To balance a towed sonar body, two equal weights of at least 3.4 kg each hang one under the other from a flat plate in its bow; 50 are needed a year. Taking the line between their two M8 bolts as x = 0, with the bolts at y ±55 mm, a round projector ends at x −25, and the bow shell's inside, measured 80 mm below the plate where the pair must end, narrows from y ±134 at x −20 to y ±75 at x +50. They live in seawater, see five times their own weight in a launch snatch, and must not disturb a compass 0.35 m away.

The compass rules out ordinary steel. Lead would be denser, but 316 stainless is heavy enough here and can be sawn and drilled without lead's dust.

Two weights share 80 mm of height, so each is a 40 mm thick bar, 70 mm wide. It runs from x −20 to x +50, which clears the projector by 5 mm. Both ends are sawn at 30° to follow the bow: the weight is 210 mm long at its aft edge and 130 mm at its fore edge, and its fore corners stay about 6 mm off the shell.

Less the bolt holes, that is 471 cm³, or 3.8 kg. Two 9 mm holes pass the M8 bolts. A snatch of five times the weight is only 3.8 × 9.81 × 5 = 186 N for each piece, so the bolts are lightly loaded.

The part in CadQuery (millimetres):

```python
"""Trim weight. Here x = 0 is the middle of its width, 15 mm forward of the line between the bolts; z = 0 is its underside."""

import math
import cadquery as cq

CLEAR = {3: 3.2, 5: 5.5, 6: 6.6, 8: 9, 10: 11}
SIDES = (-1, 1)  # starboard, port
TRIM = (70, 170, 40)
TRIM_MITRE = 30
TRIM_HOLES = [(-15, side * 55) for side in SIDES]


def trim_outline():
    """Its ends are mitred to follow the bow shell."""
    half_x, taper = TRIM[0] / 2, math.tan(math.radians(TRIM_MITRE))
    points = [(x, side * (TRIM[1] / 2 - taper * x)) for x, side in ((-half_x, -1), (half_x, -1), (half_x, 1), (-half_x, 1))]
    return cq.Workplane("XY").polyline(points).close()


result = (
    trim_outline()
    .extrude(TRIM[2])
    .cut(cq.Workplane("XY").pushPoints(TRIM_HOLES).circle(CLEAR[8] / 2).extrude(TRIM[2]))
)
```
